- A distance piece between a chair's front leg and the square socket of a thigh clamp. Two of them, 144 mm apart in height, hold the socket.
- Leg side: a steel sleeve through the leg ends in a flat ring, 13.8 mm outside with a 9 mm hole. An M8 screw comes through it from the far side.
- Socket side: a flat face of a 25 mm square steel tube, parallel to the ring and 14.5 mm from it.
- The clamp is pulled up with 1,100 N, 171 mm to the side of the socket. Per block that gives about 1,420 N across its axis and 310 N along it.
- The socket must come off for use on the chair's other leg.
- 300 a year.

The socket has to come off the leg, so each block stays with the socket and takes the screw. It is a 14.5 mm length sawn from 16 mm round mild steel bar, tapped M8 right through, welded to the socket and powder-coated with it. For coating, the thread is plugged and the free end masked, and so are both ends of the sleeves in the two legs: powder in the joint or under the screw's head would creep and let the screw slacken.

The diameter covers the whole 13.8 mm ring of the sleeve, so the screw clamps metal on metal and the leg's thin tube isn't squeezed. On the 25 mm face of the socket it still stands on the flat between the rounded corners, so it can be welded all round.

The cross force bends the block where it is welded: 1,420 × 14.5 = 21 N m. Less the thread, the section has about 377 mm³, which makes 55 MPa, well within S235.

Tapping through the full length needs no depth control. The thread is cut in a jig, square to the sawn ends.

The model, in build123d:

```python
"""Clamp block."""

from collections import namedtuple
from build123d import *

Z = Vector(0, 0, 1)
PITCH = {3: 0.5, 4: 0.7, 5: 0.8, 6: 1.0, 8: 1.25, 10: 1.5}
DRILL_POINT = 0.3  # height of a 118 degree point over its diameter
Holes = namedtuple("Holes", "points into d depth tap blind sink ream fine", defaults=(False, False, 0, False, 0))


def pitch_of(holes):
    return (holes.fine or PITCH[holes.d]) if holes.tap else 0


THIGH_POST_Y = -41
CLAMP_SLEEVE_LONG = 28
CLAMP_SOCKET = 25
BLOCK_D = 16
BLOCK_LONG = -THIGH_POST_Y - (CLAMP_SOCKET + CLAMP_SLEEVE_LONG) / 2
BLOCK_HOLES = [Holes([(0, 0, BLOCK_LONG)], -Z, 8, BLOCK_LONG, tap=True)]


def facing(point, way):
    """A place whose z axis points the given way."""
    return Plane(origin=point, z_dir=way).location


def hole_form(holes):
    """What one hole takes away, from its mouth at z = 0 upward."""
    radius, depth = holes.d / 2, holes.depth
    mouth = [(holes.sink / 2, 0), (radius, holes.sink / 2 - radius)] if holes.sink else [(radius, 0)]
    floor = [(radius, depth), (0, depth)]
    if holes.blind:
        core, deeper = (holes.d - pitch_of(holes)) / 2, depth + 3 * pitch_of(holes)
        floor = [(radius, depth), *[(core, depth), (core, deeper)] * holes.tap, (0, deeper + 2 * core * DRILL_POINT)]
    with BuildPart() as form:
        with BuildSketch(Plane.XZ):
            Polygon((0, 0), *mouth, *floor, align=None)
        revolve(axis=Axis.Z)
    return form.part


def drill(table):
    for holes in table:
        form = hole_form(holes)
        add([facing(point, holes.into) * form for point in holes.points], mode=Mode.SUBTRACT)


def ring(outside, inside, start, end, mode=Mode.ADD):
    """A cylinder or sleeve along z."""
    with BuildSketch() as face:
        Circle(outside / 2)
        if inside:
            Circle(inside / 2, mode=Mode.SUBTRACT)
    extrude(Plane.XY.offset(start) * face.sketch, end - start, mode=mode)


with BuildPart() as boss:
    ring(BLOCK_D, 0, 0, BLOCK_LONG)
    drill(BLOCK_HOLES)

result = boss.part
```
